- A carriage runs on the front of a gantry's bridge, but its cable chains lie behind. This part reaches over the bridge and holds them.
- Datum: carriage centreline x = 0; carriage's rear face y = 0; bridge top z = 0. The bridge is 200 mm deep, from y = 50 to 250, with 8 mm high switch flags on top.
- Carriage: M8 threads at x = −90, −20 and 50, z = 52.
- Horizontal chain: its tow block ends at z = 14 and is screwed at x = −70, y = 291 and 341.
- Upright chain and its guide: back face at x = −448, M6 at y = 278 and 328, z = 52 and 180.
- Three M12x1 switches at x = 20, y = 125, 150 and 175, 2 mm above the flags.
- Also an oil pump near (−213, 128) and a sensor box near (−60, 158), on M5 screws.
- A cable clip on an M5 screw at x = −367, y = 273, and an earth lug on an M6 screw at x = −115, y = 200, on bare metal.
- Load: about 100 N at y = 303 (estimate).
- Reached by hand; 40 a year.

The tow block fixes the level: the underside lies at z = 14, which clears the flags by 6 mm. A flat plate with two upturned flanges then meets every neighbour, so it is one laser-cut and bent piece of S235.

Switch gap decides the thickness. At 8 mm, with a root 240 mm wide, 100 N lowers the farthest switch by about 0.17 mm of its 2 mm gap. At 4 mm it would drop eight times as far, 1.4 mm. The 8 mm also gives the M12x1 switches and small screws their thread; each switch needs only a lock nut on top.

The front flange is 55 mm high and takes the three M8 screws. The left one is 90 mm wide, like the chain, and 183 mm high, so the upper screws clamp chain and guide together. Between them the outline is trimmed to what the pump, box and chains need. All bends have a 12 mm inner radius, and the straight cut edges along both faces are broken by 0.3 mm. That alone would leave the short edges across the thickness sharp at the outward corners; as hands reach in here, they are broken by 0.3 mm too.

The model, in CadQuery:

```python
"""Shelf. x is the brief's; the carriage's rear face lies at y = 950, and z = 0 is the underside, 14 above the bridge's top."""

import math
import cadquery as cq

CLEAR = {6: 6.6, 8: 9}
EDGE_BREAK = 0.3  # on the cut edges that a hand meets


def grid(xs, ys):
    return [(x, y) for x in xs for y in ys]


def pair(distance, middle=0):
    return [middle - distance / 2, middle + distance / 2]


def row(length, pitch, middle=0):
    count = round(length / pitch)
    return [middle + (k - (count - 1) / 2) * pitch for k in range(count)]


TUBE = 200
SIZE_25_TOTAL = 40  # profile rail 25, square block
RAIL_PAD_T = 10
SWITCH_D = 12
BRIDGE_Y = 1100
BRIDGE_FRONT, BRIDGE_BACK = pair(TUBE, BRIDGE_Y)
Y_TRACKS = row(75, 25, BRIDGE_Y)
BOX_SCREWS = pair(152)
CARRIAGE_BACK = BRIDGE_FRONT - RAIL_PAD_T - SIZE_25_TOTAL
Y_SWITCH_X = 20
CHAIN_R = 85
CHAIN_H = 44
CHAIN_W = 90
END_SCREW = 36
END_SCREWS = pair(50)
CHAIN_OUT = 2 * CHAIN_R + CHAIN_H
TRAY_T = 2
CHAIN_Y, Y_CHAIN_Y = BRIDGE_BACK + 53, BRIDGE_BACK + 66
Y_TRAY_Z = 1727
Y_TOW_X = -70
TOW_BLOCK = 60
TOW_BLOCK_L = 80
SHELF_T = 8
SHELF_Z = Y_TRAY_Z + TRAY_T + CHAIN_OUT + TOW_BLOCK
SHELF_SCREWS, SHELF_SCREW_H, SHELF_BOX = row(210, 70, -20), 38, (-60, 1108)
PUMP_AT = (-213, 1078)
PUMP_SCREWS = pair(76)
CLIP_SCREW = 18
SHELF_CLIP = cq.Plane((-380, 1210, SHELF_T), (1, -1, 0), (0, 0, 1))
SHELF_EARTH = (-115, 1150)
Z_FIXED_X = -423
Z_FIXED_Z = 2205
GUIDE_T = 3
GUIDE_X = Z_FIXED_X - CHAIN_H / 2 - GUIDE_T

inner = 1.5 * SHELF_T  # bend radii
outer = inner + SHELF_T

SHELF_NEAR, SHELF_LEFT = CARRIAGE_BACK + outer, GUIDE_X - SHELF_T + outer
SHELF_START, SHELF_END = -145, 95
CHAIN_NEAR, CHAIN_FAR = pair(CHAIN_W, CHAIN_Y)
TOW_FAR = Y_CHAIN_Y + TOW_BLOCK_L / 2
FIXED_SCREW_H = Z_FIXED_Z - END_SCREW - SHELF_Z  # these screws clamp the chain's end and the guide to the shelf's upright
OUTLINE = [(SHELF_START, SHELF_NEAR), (SHELF_END, SHELF_NEAR), (SHELF_END, 1050), (-45, TOW_FAR), (-95, TOW_FAR), (-95, 1190),
           (-330, 1190), (-330, CHAIN_FAR), (SHELF_LEFT, CHAIN_FAR), (SHELF_LEFT, CHAIN_NEAR), (-415, CHAIN_NEAR),
           (-345, 1090), (SHELF_START, 990)]
INWARD_CORNERS = [(-95, 1190), (-330, 1190), (-415, CHAIN_NEAR), (SHELF_START, 990)]


def flange(plane, height, length):
    """A bend and its upright, with the plane's x pointing out of the shelf and its y up."""
    s = math.sqrt(0.5)
    return (
        cq.Workplane(plane)
        .moveTo(0, 0)
        .threePointArc((outer * s, outer - outer * s), (outer, outer))
        .lineTo(outer, height)
        .lineTo(inner, height)
        .lineTo(inner, outer)
        .threePointArc((inner * s, outer - inner * s), (0, SHELF_T))
        .close()
        .extrude(length)
    )


def is_outward_corner(edge):
    """The short edges across the thickness, where a corner stands out and a hand can meet it."""
    middle = edge.Center()
    return (math.isclose(edge.Length(), SHELF_T, abs_tol=1e-5)
            and (round(middle.x, 3), round(middle.y, 3)) not in INWARD_CORNERS)


def is_cut_edge(edge):
    """The square edges round both sides: all but those across the thickness and the full-length bend lines."""
    return round(edge.Length(), 4) not in (SHELF_T, SHELF_END - SHELF_START, CHAIN_W)


front = cq.Plane((SHELF_END, SHELF_NEAR, 0), (0, -1, 0), (-1, 0, 0))
left = cq.Plane((SHELF_LEFT, CHAIN_NEAR, 0), (-1, 0, 0), (0, 1, 0))
piece = (
    cq.Workplane("XY")
    .polyline(OUTLINE)
    .close()
    .extrude(SHELF_T)
    .union(flange(front, 55, SHELF_END - SHELF_START))
    .union(flange(left, FIXED_SCREW_H + 17, CHAIN_W))
)
piece = piece.edges().filter(is_outward_corner).chamfer(EDGE_BREAK)  # first, so that the long edges' break runs on round them
piece = piece.edges().filter(is_cut_edge).chamfer(EDGE_BREAK)


def floor_holes(diameter, spots):
    return cq.Workplane("XY").pushPoints(spots).circle(diameter / 2).extrude(SHELF_T)


def upright_holes(diameter, height):
    return (
        cq.Workplane("YZ", origin=(GUIDE_X - SHELF_T, 0, 0))
        .pushPoints([(CHAIN_Y + y, height) for y in END_SCREWS])
        .circle(diameter / 2)
        .extrude(SHELF_T)
    )


carriage_holes = (
    cq.Workplane("XZ", origin=(0, CARRIAGE_BACK, 0))
    .pushPoints(grid(SHELF_SCREWS, [SHELF_SCREW_H]))
    .circle(CLEAR[8] / 2)
    .extrude(-SHELF_T)
)
clip_hole = cq.Workplane(SHELF_CLIP).center(0, CLIP_SCREW).circle(5 / 2).extrude(-SHELF_T)

result = (
    piece
    .cut(carriage_holes)
    .cut(floor_holes(CLEAR[6], [(Y_TOW_X, Y_CHAIN_Y + y) for y in END_SCREWS]))
    .cut(floor_holes(SWITCH_D, grid([Y_SWITCH_X], Y_TRACKS)))
    .cut(floor_holes(5, [(SHELF_BOX[0], SHELF_BOX[1] + y) for y in BOX_SCREWS]))
    .cut(floor_holes(5, [(PUMP_AT[0] + x, PUMP_AT[1]) for x in PUMP_SCREWS]))
    .cut(clip_hole)
    .cut(floor_holes(6, [SHELF_EARTH]))
    .cut(upright_holes(6, SHELF_SCREW_H))
    .cut(upright_holes(CLEAR[6], FIXED_SCREW_H))
)
```
